In a toy robot that shoots discs from its mouth, this upper head half stores five discs, 33 x 2.4 mm, and lets them out singly. Taking the seam's middle as datum (y forward, z up), the discs slide on a track at z -3.8, where a 2 mm striker plate moves 9.9 mm along y under a stack centred on y 2; the lower half has 2 mm sockets at (-21.3, 14) and (±16.8, -18.1) and sends up 2.3 mm screws at (21.2, 8) and (-21.2, -9.7), which also clamp the track's plate. Two 9.6 mm eye stickers lie on the face, 27.5 degrees to either side and 14.5 degrees up. A lid over the stack turns 185 degrees on 2.4 mm pins at y -20.4, z 18.5, on springy leaves with round 4.6 mm knuckles, whose outer faces are 11.6 mm apart and whose pin ends are 13.8 mm apart, and catches with a 5 mm wide hook, its face at y 21.8 and its 0.7 mm barb at z 7.8, below a finger tab whose underside is at z 14.6; opening takes about 5 N, and the yearly need is 200,000.

The well does the sorting. Its bore is 33.8 mm, and its foot hangs 0.2 mm above the striker and holds it down. In front the wall stops 3.1 mm above the track, so one disc of 2.4 mm passes and two don't.

The shell is ABS, injection moulded and drawn vertically without slides. That shapes the lid's fittings. The lugs' 2.6 mm pin seats are cored from inside the head, and the hook's window is open at the top, with its lower edge as the ledge. The ledge stands 0.2 mm clear of the hook's face, so the barb catches by 0.5 mm.

The pin seats' cores run down to z 8. There their outer rear corners lie 23.8 mm from the head's middle, just within the shell's inside at 23.9 mm. Cores that ended at z 9 would leave up to 0.7 mm of the shell under each of these corners, an undercut of about 0.2 mm.

The lugs are 11.8 mm apart, which leaves each leaf 0.1 mm, and their top edges slant to lead the pins in. Small saddles under the hinge keep the pins up in their seats.

Two 4.6 mm screw bosses reach down to the track's plate and clamp it. Ribs tie them to the well's wall.

The model, in CadQuery:

```python
"""Head top."""

import math
import cadquery as cq

WALL = 1.3
RIB, RIB_L = 1, 14
DRAFT, POST_DRAFT = 1.5, 0.6  # degrees
PIN_D, PIN_L, PIN_LEAD, PIN_PLAY = 2, 3, 0.3, 0.1  # these pins only locate
PIN_POST_D = 3
PILOT_D = 1.9
PILOT_DEPTH = 14
BOSS_D = 4.6
END_PLAY = 0.1  # on each side
FACE_CONE = 2  # degrees by which the ears' caps fall away toward their rims; the rings round them fall by twice as many
HEAD_R, CHEEK_ANGLE = 26.5, 38.5  # a sphere that runs out in a cone toward each ear
EAR_RING_R, EAR_RING_X, EAR_CAP_R, EAR_CAP_X, EAR_EDGE = 15.8, 25.9, 12.4, 28.7, 1.5
DECK_Z = 19.6
PANEL_RISE = 0.5
PANEL_X = 18.3
PANEL_ARC = 72
BUMP_W, BUMP_EDGE = 26, 1
BUMP_TOP, BUMP_TOP_BEND = ((28, 0), (27.7, 5.8), (23.5, 11.5)), 1.5  # radius, distance from the seam
EYE_TURN = 27.5
EYE_LIFT = 14.5
EYE_SEAT_D = 10.4
EYE_SUNK = 0.65
SCREW_X, RIGHT_SCREW_Y, LEFT_SCREW_Y = 21.2, 8, -9.7
HEAD_SCREWS = ((SCREW_X, RIGHT_SCREW_Y), (-SCREW_X, LEFT_SCREW_Y))
HEAD_PINS = ((-21.3, 14), (16.8, -18.1), (-16.8, -18.1))
HINGE_Y, HINGE_Z = -20.4, 18.5
HINGE_PIN_D, HINGE_PLAY, HINGE_SNAP = 2.4, 0.2, 1  # the pins snap into the lugs
LUG_GAP, LUG_W, LUG_R, LUG_EDGE, LUG_ROOT, LUG_LEDGE_Z = 11.8, 4.3, 2.8, 0.8, 8, 15.3  # at the root the pin seats' cores are clear of the shell
HINGE_WALL_Y, LUG_LEAD = -17.5, 1.2
LEAF_T, KNUCKLE_R = 1.5, 2.3
LEAF_FREE = 9.5
SADDLE_W, SADDLE_L, SADDLE_PLAY = 1.6, 1.1, 0.15  # a saddle under each knuckle keeps the pins up in their seats
LID_GAP = 0.05
LID_FRONT_Y = 21.8
TAB_L = 7
CATCH_W = 5
CATCH_BARB = 0.7
CATCH_BARB_Z = 7.8
CATCH_TIP_Z = 6.2
BROW_W, BROW_Y, BROW_Z = 8, 24, 13.8  # a lip under the tab hides the hook's window
CATCH_LEAD = 15
TRACK_Z = -3.8
MAGAZINE_Y, MAGAZINE_D, GATE_H = 2, 33.8, 3.1
SLIDE_PLAY = 0.2
STRIKER_T = 2
CATCH_LEDGE_Z = CATCH_BARB_Z + CATCH_BARB - SLIDE_PLAY + LID_GAP
LEAF_X = LUG_GAP / 2 - END_PLAY - LEAF_T / 2
MAGAZINE_FOOT = TRACK_Z + STRIKER_T + SLIDE_PLAY
MAGAZINE_RIB_AT = math.degrees(math.asin((RIGHT_SCREW_Y - MAGAZINE_Y) / (MAGAZINE_D / 2 + WALL)))  # where the right screw's rib meets it
FAR = 60


def slope(degrees):
    return math.tan(math.radians(degrees))


def both_sides(half):
    """A symmetric outline from its right half."""
    return [*half, *((-x, y) for x, y in reversed(half) if x)]


def below(body, z):
    """What lies of a body below the height z."""
    return body.cut(cq.Workplane("XY", origin=(0, 0, z)).rect(FAR, FAR).extrude(FAR))


def flare(foot, width, length, height, lean=DRAFT):
    """A block that widens upward from a foot of the given width and length."""
    x, y, z = foot
    grow = 2 * height * slope(lean)
    top = cq.Plane(origin=(x, y, z + height), xDir=(1, 0, 0), normal=(0, 0, -1))
    return cq.Workplane(top).rect(width + grow, length + grow).extrude(height, taper=lean)


def upright(points):
    """A profile of radius and height, revolved about z."""
    return cq.Workplane("XZ").polyline(points).close().revolve(360, (0, 0, 0), (0, 1, 0))


def taper(d, z0, z1, lean=POST_DRAFT):
    """A post or cored hole, d across at z0, that widens toward z1."""
    return upright([(0, z0), (d / 2, z0), (d / 2 + abs(z1 - z0) * slope(lean), z1), (0, z1)])


def rib(height, length=RIB_L, t=RIB):
    """A rib that stands on the seam and runs toward +x."""
    return flare((length / 2, 0, 0), length, t, height, POST_DRAFT)


def pilot(z):
    """A tapping screw's blind hole, from its lead-in at z upward."""
    r, end = PILOT_D / 2, z + PILOT_DEPTH
    return upright([(0, z), (r + PIN_LEAD, z), (r, z + PIN_LEAD), (r - PILOT_DEPTH * slope(POST_DRAFT), end), (0, end)])


def pin(d=PIN_D - PIN_PLAY, length=PIN_L):
    """A pin under the seam, with its lead-in."""
    return upright([(0, 0), (d / 2, 0), (d / 2, PIN_LEAD - length), (d / 2 - PIN_LEAD, -length), (0, -length)])


def skull(inset=0):
    """The sphere with its stepped ears, revolved about x from the front."""
    r, a = HEAD_R - inset, math.radians(CHEEK_ANGLE)
    cheek = (r * math.sin(a), r * math.cos(a))
    ring_r, cap_r, ring_x, cap_x = EAR_RING_R - inset, EAR_CAP_R - inset, EAR_RING_X - inset, EAR_CAP_X - inset
    root = cheek[0] + (cheek[1] - ring_r) / math.tan(a)
    ring, cap = (ring_x - (ring_r - cap_r) * slope(2 * FACE_CONE), ring_r), (cap_x - cap_r * slope(FACE_CONE), cap_r)
    steps = [cheek, (root, ring_r), ring, (ring_x, cap_r), cap]
    half_way = cap_r / 2 / math.cos(math.radians(FACE_CONE))
    dome_x = cap_x - half_way * slope(FACE_CONE / 2)
    profile = (
        cq.Workplane("XY")
        .moveTo(-cap_x, 0)
        .lineTo(cap_x, 0)
        .threePointArc((dome_x, half_way), cap)
        .polyline(steps[::-1])
        .threePointArc((0, r), (-cheek[0], cheek[1]))
        .polyline([(-x, y) for x, y in steps])
        .threePointArc((-dome_x, half_way), (-cap_x, 0))
        .close()
    )
    face = cq.Face.makeFromWires(profile.val())
    if not inset:
        face = face.fillet2D(EAR_EDGE, [v for v in face.Vertices() if any(math.dist((abs(v.X), v.Y), p) < 0.01 for p in (ring, cap))])
    return cq.Workplane("XY").add(face).revolve(180, (0, 0, 0), (1, 0, 0))


def back_panel(start, arc):
    """The raised panel on the back of the head, over an arc that begins start degrees from the front."""
    r = HEAD_R + PANEL_RISE
    edge = (PANEL_X, math.sqrt(r * r - PANEL_X ** 2))
    return (
        cq.Workplane("XY")
        .polyline(both_sides([edge, (PANEL_X + 1, edge[1] - 2), (PANEL_X, EAR_CAP_R)]))
        .threePointArc((0, r), edge)
        .close()
        .revolve(arc, (0, 0, 0), (1, 0, 0))
        .rotate((0, 0, 0), (1, 0, 0), start)
    )


def bump(profile, bend, inset=0):
    """The block on the back of the head, above the seam."""
    rim = [(r - inset, z - inset * (z > 0) / 2) for r, z in profile]
    section = cq.Sketch().polygon([(0, 0), *rim, (0, rim[-1][1]), (0, 0)]).vertices(">>X[-2]").fillet(bend)
    sides = cq.Workplane("XY", origin=(0, -FAR / 2, 0)).rect(BUMP_W - 2 * inset, FAR).extrude(HEAD_R, taper=2 * DRAFT)
    block = cq.Workplane("XZ").placeSketch(section).revolve(360, (0, 0, 0), (0, 1, 0)).intersect(sides)
    if not inset:
        block = block.edges().filter(lambda e: e.geomType() != "LINE" and abs(e.Center().x) > BUMP_W / 3).fillet(BUMP_EDGE)
    return block


def crown():
    """The upper head's skin, which the lid is fitted to."""
    return below(skull().union(back_panel(180 - PANEL_ARC, PANEL_ARC)), DECK_Z)


def eye_places(sunk_by):
    """Places on the face, their z pointing out of it."""
    return [
        cq.Location((0, 0, 0), (0, 0, 1), way * EYE_TURN)
        * cq.Location((0, 0, 0), (1, 0, 0), EYE_LIFT - 90)
        * cq.Location((0, 0, HEAD_R - sunk_by))
        for way in (-1, 1)
    ]


def hinge_profile(r):
    """A shape that is round about the lid's hinge and widens downward."""
    lean, drop = math.radians(DRAFT), HINGE_Z - LUG_ROOT
    top = (r * math.cos(lean), r * math.sin(lean))
    return (
        cq.Workplane("YZ", origin=(0, HINGE_Y, HINGE_Z))
        .polyline(both_sides([top, (top[0] + (drop + top[1]) * slope(DRAFT), -drop)]))
        .threePointArc((0, r), top)
        .close()
        .extrude(HEAD_R)
    )


def lug_pair(r, x0, x1, edge=0):
    """Two hinge shapes with drafted sides, x0 to x1 from the middle at the hinge."""
    grow = (HINGE_Z - LUG_ROOT) * slope(DRAFT)
    lug = (
        cq.Workplane("XY", origin=((x0 + x1) / 2, HINGE_Y, LUG_ROOT))
        .rect(x1 - x0 + 2 * grow, FAR / 2)
        .extrude(HEAD_R - LUG_ROOT, taper=DRAFT)
        .intersect(hinge_profile(r))
    )
    if edge:
        lug = lug.faces(">X").edges("not <Z").fillet(edge)
    return lug.mirror("YZ", union=True)


def hinge_pockets():
    """The pins' seats, cored into the lugs from inside the head."""
    return lug_pair((HINGE_PIN_D + HINGE_PLAY) / 2, LUG_GAP / 2 - 0.3, LUG_GAP / 2 + LUG_W - WALL)


def leaf_slots(wall=0):
    """The slots in the crown that the lid's two leaves lie in, or the block that they are cut from."""
    back, front = HINGE_WALL_Y - 1, HINGE_Y + LEAF_FREE
    y, z, height = (back + front) / 2, LUG_LEDGE_Z - wall, HEAD_R - HINGE_Z
    outer, inner = LEAF_X + SLIDE_PLAY + wall + LEAF_T / 2, LEAF_X - (LEAF_T + HINGE_SNAP) / 2
    if wall:
        return flare((0, y, z), 2 * outer, front - back, height)
    return flare(((outer + inner) / 2, y, z), outer - inner, front - back, height).mirror("YZ", union=True)


def hinge_recess():
    """The recess between the lugs, with the leaves' slots."""
    return (
        cq.Workplane("YZ")
        .polyline([(-FAR, LUG_LEDGE_Z), (HINGE_WALL_Y - 0.3, LUG_LEDGE_Z), (HINGE_WALL_Y + 0.3, HEAD_R), (-FAR, HEAD_R)])
        .close()
        .extrude(LUG_GAP / 2 + 1, both=True)
        .union(leaf_slots())
    )


def lugs():
    """Their inner edges slant at the top, to lead the lid's pins in. At the foot of each lies a saddle, with a step behind it."""
    top, lead = HINGE_Z + LUG_R, HINGE_SNAP + END_PLAY
    steps = ((HINGE_Y - LUG_R, LUG_LEDGE_Z), (HINGE_Y - SADDLE_L / 2, HINGE_Z - KNUCKLE_R - SADDLE_PLAY))
    lead_in = (
        cq.Workplane("XZ")
        .polyline(both_sides([(LUG_GAP / 2 - lead, top - 2 * LUG_LEAD), (LUG_GAP / 2 + 2 * lead, top + LUG_LEAD)]))
        .close()
        .extrude(FAR)
    )
    pair = lug_pair(LUG_R, LUG_GAP / 2, LUG_GAP / 2 + LUG_W, LUG_EDGE).cut(lead_in)
    front = HINGE_Y + SADDLE_L / 2
    for back, z in steps:
        grow = (z - LUG_ROOT) * slope(POST_DRAFT)
        pair = pair.union(
            cq.Workplane("XY", origin=(0, (back + front) / 2, LUG_ROOT))
            .pushPoints([(LUG_GAP / 2, 0), (-LUG_GAP / 2, 0)])
            .rect(2 * (SADDLE_W + grow), front - back + 2 * grow)
            .extrude(z - LUG_ROOT, taper=POST_DRAFT)
        )
    return pair


def catch_window():
    """The hook's way into the brow. Its front wall follows the hook's swing, and its lower edge is the ledge."""
    ledge, floor = LID_FRONT_Y + SLIDE_PLAY, CATCH_TIP_Z - 0.5
    mouth = ledge + (DECK_Z - CATCH_LEDGE_Z) * slope(CATCH_LEAD)
    return (
        cq.Workplane("YZ")
        .polyline([(MAGAZINE_Y, floor), (ledge, floor), (ledge, CATCH_LEDGE_Z), (mouth, DECK_Z), (MAGAZINE_Y, DECK_Z)])
        .close()
        .extrude(CATCH_W, both=True)
        .intersect(flare((0, 0, floor), CATCH_W + 3 * SLIDE_PLAY, FAR, DECK_Z))
    )


def brow():
    """The lip under the tab, which widens downward."""
    foot = CATCH_LEDGE_Z + 1
    grow = (BROW_Z - foot) * slope(DRAFT)
    face = cq.Sketch().rect(BROW_W + 2 * grow, TAB_L / 2 + 2 * grow).vertices().fillet(WALL + grow)
    return cq.Workplane("XY", origin=(0, BROW_Y - TAB_L / 4, foot)).placeSketch(face).extrude(BROW_Z - foot, taper=DRAFT)


# The magazine's foot holds the striker down; in front it is raised to a gate that passes one disc.
works = (
    taper(MAGAZINE_D + 2 * WALL, MAGAZINE_FOOT, DECK_Z)
    .rotate((0, 0, 0), (0, 0, 1), MAGAZINE_RIB_AT)
    .translate((0, MAGAZINE_Y, 0))
    .cut(cq.Workplane("XY", origin=(0, MAGAZINE_Y + FAR / 2, TRACK_Z)).rect(FAR, FAR).extrude(GATE_H))
)
for x, y in HEAD_SCREWS:
    post = taper(BOSS_D, TRACK_Z, DECK_Z).union(rib(DECK_Z))
    works = works.union(post.rotate((0, 0, 0), (0, 0, 1), 180 if x > 0 else 0).translate((x, y, 0)))

room = below(skull(WALL).union(bump(BUMP_TOP, BUMP_TOP_BEND, WALL + PANEL_RISE)), DECK_Z - WALL)
for place in eye_places(EYE_SUNK + WALL - 0.2):
    room = room.cut(cq.Workplane(obj=cq.Solid.makeCylinder(EYE_SEAT_D, WALL).moved(place)))
room = (
    room.cut(flare((0, HINGE_WALL_Y + WALL - 0.3 - FAR / 8, LUG_LEDGE_Z - WALL), LUG_GAP + 2 * LUG_W, FAR / 4, DECK_Z))
    .cut(leaf_slots(WALL))
    .cut(flare((0, HEAD_R, CATCH_LEDGE_Z), CATCH_W + 3 * SLIDE_PLAY + 2 * WALL, HEAD_R, DECK_Z))
)
for x, y in HEAD_PINS:
    room = room.cut(taper(PIN_POST_D, 0, HEAD_R).translate((x, y, 0)))
room = room.cut(works)

part = crown().union(bump(BUMP_TOP, BUMP_TOP_BEND)).cut(hinge_recess()).union(lugs()).union(brow())
for place in eye_places(EYE_SUNK):
    part = part.cut(cq.Workplane(obj=cq.Solid.makeCone(EYE_SEAT_D / 2 - 0.3, EYE_SEAT_D / 2 + 1.7, 1).moved(place)))
part = (
    part.cut(room)
    .union(below(works, 0))
    .cut(hinge_pockets())
    .cut(catch_window())
    .cut(taper(MAGAZINE_D, MAGAZINE_FOOT - 1, HEAD_R).translate((0, MAGAZINE_Y, 0)))
)
for x, y in HEAD_SCREWS:
    part = part.cut(pilot(TRACK_Z).translate((x, y, 0)))
for x, y in HEAD_PINS:
    part = part.union(pin().translate((x, y, 0)))

result = part
```
